A loaded barbell rests here between sets. The piece is welded to the upright front face of a bar support and sticks out forward; two ribs, flush with its sides, will be welded beneath it, reaching 70 mm from that face. The bar's shaft is 28 mm thick, and a 5 mm pad on the face behind takes its first contact. The bar must not roll off forward, yet must lift out without fuss. Two plastic pads, 5 mm thick, keep steel off the shaft: one 68 mm wide and 58 mm long under it, one 68 x 48 mm ahead of it. Each has two M6 x 10 countersunk screws, 48 mm apart across its middle. The load is 1.5 kN, often set down hard. Needed: 1,000 a year.

A floor and a front stop can be one folded strip, which puts no weld where the bar strikes. I use 8 mm S235, laser-cut and bent once at 10 mm inside radius. It is 70 mm wide, 1 mm more than the pads on each side.

The floor is flat for 71 mm, enough for the 58 mm pad and for the bar to land with some freedom. The lip then rises at 45 degrees for 55 mm and takes the second pad. Its edge ends about 37 mm above the floor pad, higher than the shaft is thick, and the slope guides the bar out when it is lifted.

A bar against the lip lies 67 mm out. Even without the ribs, 1.5 kN there gives 100 Nm and 135 MPa at the root; the ribs are for hard landings. The plate is thick enough to tap for the M6 screws. That is done after the ribs are welded. The lip's corners are rounded to 6 mm.

The part in FreeCAD (millimetres):

```python
"""Hook seat."""

import math

import FreeCAD as App
import Part
from FreeCAD import Vector

PLATE = 8
SEAT_BEND_R = 10
M6 = 6
PADS = {
    "Seat pad": (68, 58, [(-24, 0), (24, 0)]),
    "Lip pad": (68, 48, [(-24, 0), (24, 0)]),
}
SEAT_W = 70
SEAT_L = 71
LIP_L = 55
LIP_ANGLE = 45
LIP_R = 6
SEAT_PAD_OUT = 39
LIP_PAD_OUT = 28

SIN = math.sin(math.radians(LIP_ANGLE))
COS = math.cos(math.radians(LIP_ANGLE))
OUTER_R = SEAT_BEND_R + PLATE

LIP_DIR = Vector(0, -COS, SIN)
LIP_NORMAL = Vector(0, SIN, COS)


def bend_point(radius, angle):
    a = math.radians(angle)
    return Vector(0, -SEAT_L - radius * math.sin(a), OUTER_R - radius * math.cos(a))


LIP = bend_point(SEAT_BEND_R, LIP_ANGLE)
SEAT_PADS = [
    ("Seat pad", Vector(0, -SEAT_PAD_OUT, PLATE), Vector(0, 0, 1), Vector(0, 1, 0)),
    ("Lip pad", LIP + LIP_DIR * LIP_PAD_OUT, LIP_NORMAL, LIP_DIR * -1),
]

outer = [bend_point(OUTER_R, a) for a in (0, LIP_ANGLE / 2, LIP_ANGLE)]
inner = [bend_point(SEAT_BEND_R, a) for a in (LIP_ANGLE, LIP_ANGLE / 2, 0)]
outer_tip = outer[2] + LIP_DIR * LIP_L
inner_tip = inner[0] + LIP_DIR * LIP_L

profile = Part.Wire([
    Part.LineSegment(Vector(0, 0, 0), outer[0]).toShape(),
    Part.Arc(*outer).toShape(),
    Part.LineSegment(outer[2], outer_tip).toShape(),
    Part.LineSegment(outer_tip, inner_tip).toShape(),
    Part.LineSegment(inner_tip, inner[0]).toShape(),
    Part.Arc(*inner).toShape(),
    Part.LineSegment(inner[2], Vector(0, 0, PLATE)).toShape(),
    Part.LineSegment(Vector(0, 0, PLATE), Vector(0, 0, 0)).toShape(),
])
profile.translate(Vector(-SEAT_W / 2, 0, 0))
seat = Part.Face(profile).extrude(Vector(SEAT_W, 0, 0))

# The two short edges at the corners of the lip's end
tip_y = (outer_tip.y + inner_tip.y) / 2
corners = [e for e in seat.Edges if abs(e.CenterOfMass.y - tip_y) < 0.01]
seat = seat.makeFillet(LIP_R, corners)

for kind, origin, normal, y_dir in SEAT_PADS:
    for x, y in PADS[kind][2]:
        base = origin + Vector(x, 0, 0) + y_dir * y
        seat = seat.cut(Part.makeCylinder(M6 / 2, PLATE, base, normal * -1))

result = seat
Part.show(result)
```
